Between a motor's aluminium rear face and its moulded cap there is a gap of 1.4 mm, fixed by four 7 mm metal spacers on a 172 mm circle at 67.5 degrees and every 90 degrees on. It must keep out coolant spray to IP55 at up to about 100 C, with little force, since the cap's rim is only 3 mm of plastic. Measured from the shaft axis, the rim is an octagon 172 mm across flats that reaches in to 77 mm radius at its edges, where its inside juts in with a blunt corner whose two straight sides lie on lines 71 mm from the axis, a 140 mm round flange stands inside it, and four open 13 mm counterbores, their edges broken by 0.4 mm, cut the face on the same 172 mm circle at 22.5 degrees and every 90 on. Supply is 6,000 a year.

A thin plastic rim can't squeeze solid rubber evenly between four screws, so I choose closed-cell nitrile foam. It is 2 mm thick, and the 1.4 mm gap squeezes it by 30%.

The outside follows the rim, 172 mm across flats with R6 corners. The counterbores set the inside. With their broken edges they reach in to 79.1 mm radius, and water can stand in them, so the seal has to pass inside them. A 146 mm bore leaves 6.1 mm of foam there, of which the rim presses only the outer 2 mm. A little to either side, the straight sides of the rim's inner corner pass closer to the counterbore: its centre is 79.45 mm out square to them, and 79.45 - 71 - 6.9 leaves 1.55 mm; that is the narrowest place of the seal. The bore still clears the 140 mm flange by 3 mm all round.

The four holes are 6.8 mm for the 7 mm spacers. The gasket clings to them and stays with the cap when it is lifted off. It is a flat shape with no fine detail, so a steel-rule die cuts it in one stroke.

CAD program (OpenSCAD, mm):

```openscad
// Cap gasket.

$fn = 256;

EDGE_R = 6;
EDGE_CIRCLE = 86;
CAP_SCREW_ANGLE = 67.5;
CAP_GASKET_T = 2;
RIM = 172;
CAP_GASKET = [146, RIM];  // it clings to the cap's spacers
CAP_GASKET_HOLE = 6.8;

function polar(radius, angle) = radius * [cos(angle), sin(angle)];

function around(radius, first, count = 4) =
    [for (k = [0 : count - 1]) polar(radius, first + 360 * k / count)];

CAP_SCREWS = around(EDGE_CIRCLE, CAP_SCREW_ANGLE);

module octagon(across, radius = EDGE_R) {
    offset(r = radius)
        offset(delta = -radius)
            rotate(22.5)
                circle(r = across / 2 / cos(22.5), $fn = 8);
}

module gasket() {
    linear_extrude(height = CAP_GASKET_T)
        difference() {
            octagon(CAP_GASKET[1]);
            circle(d = CAP_GASKET[0]);
            for (p = CAP_SCREWS)
                translate(p)
                    circle(d = CAP_GASKET_HOLE);
        }
}

gasket();
```
